Where a toy tank's sprocket shaft leaves the hull, it needs something round to turn in. Distances are in mm from the vehicle's middle plane.

- Shaft: steel hexagon, 5 across flats, pushed through by hand.
- Hull: ABS boss, 12 mm across, its outer face at 50.35. The bore tapers from 8.32 there to 8.2 at 44.5; the wall begins at 45.5.
- The sprocket's 9 mm hub turns with the shaft and ends at 52. It must not rub on the hull.
- Radial load on this bearing: 27 N at stall, less when running at 107 rpm.
- No lubrication after assembly; carpet dust.
- It must come out again for repairs.

The sleeve turns with the shaft, inside the hull's bore. Acetal slides well on ABS without grease, and moulding gives the hexagon and the flange in one piece.

The bore is 5.12 mm across flats, a hand fit on the shaft. Outside, the sleeve tapers from 8.13 mm at the flange to 8 mm, in step with the hull's bore, so the clearance stays near 0.2 mm over the whole length. At stall the pressure is 27 / (8 x 4.85) = 0.7 MPa, and the rubbing speed in use is only 45 mm/s.

A flange 11 mm across and 1.4 mm thick fills the space between hub and boss and leaves 0.25 mm of end play. It takes the sprocket's thrust, so the hub never touches the hull. A small chamfer guides the inner end home.

CAD program (CadQuery, mm):

```python
"""Shaft sleeve."""

import math
import cadquery as cq

FINE_DRAFT = 0.6  # degrees, on the sleeve's outside; the hexagon is straight
TRACK_Y = 71
SPROCKET_W = 38
SHAFT_AF = 5
SLIP_AF = SHAFT_AF + 0.12  # the sleeve slides on the hexagon shaft
SLEEVE_D = 8
SLEEVE_Y0 = 44.5
SLEEVE_FLANGE_D = 11
SLEEVE_FLANGE_T = 1.4
SLEEVE_Y1 = TRACK_Y - SPROCKET_W / 2


def tan(degrees):
    return math.tan(math.radians(degrees))


flange_z = SLEEVE_Y1 - SLEEVE_FLANGE_T
root_r = SLEEVE_D / 2 + (flange_z - SLEEVE_Y0) * tan(FINE_DRAFT)

sleeve = (
    cq.Workplane("XZ")
    .polyline(
        [
            (0, SLEEVE_Y0),
            (SLEEVE_D / 2, SLEEVE_Y0),
            (root_r, flange_z),
            (SLEEVE_FLANGE_D / 2, flange_z),
            (SLEEVE_FLANGE_D / 2, SLEEVE_Y1),
            (0, SLEEVE_Y1),
        ]
    )
    .close()
    .revolve(360, (0, 0), (0, 1))
    .faces("<Z")
    .edges()
    .chamfer(0.3)
)

hexagon = (
    cq.Workplane("XY", origin=(0, 0, SLEEVE_Y0))
    .polygon(6, 2 * SLIP_AF / math.sqrt(3))
    .extrude(SLEEVE_Y1 - SLEEVE_Y0)
)

result = sleeve.cut(hexagon)
```
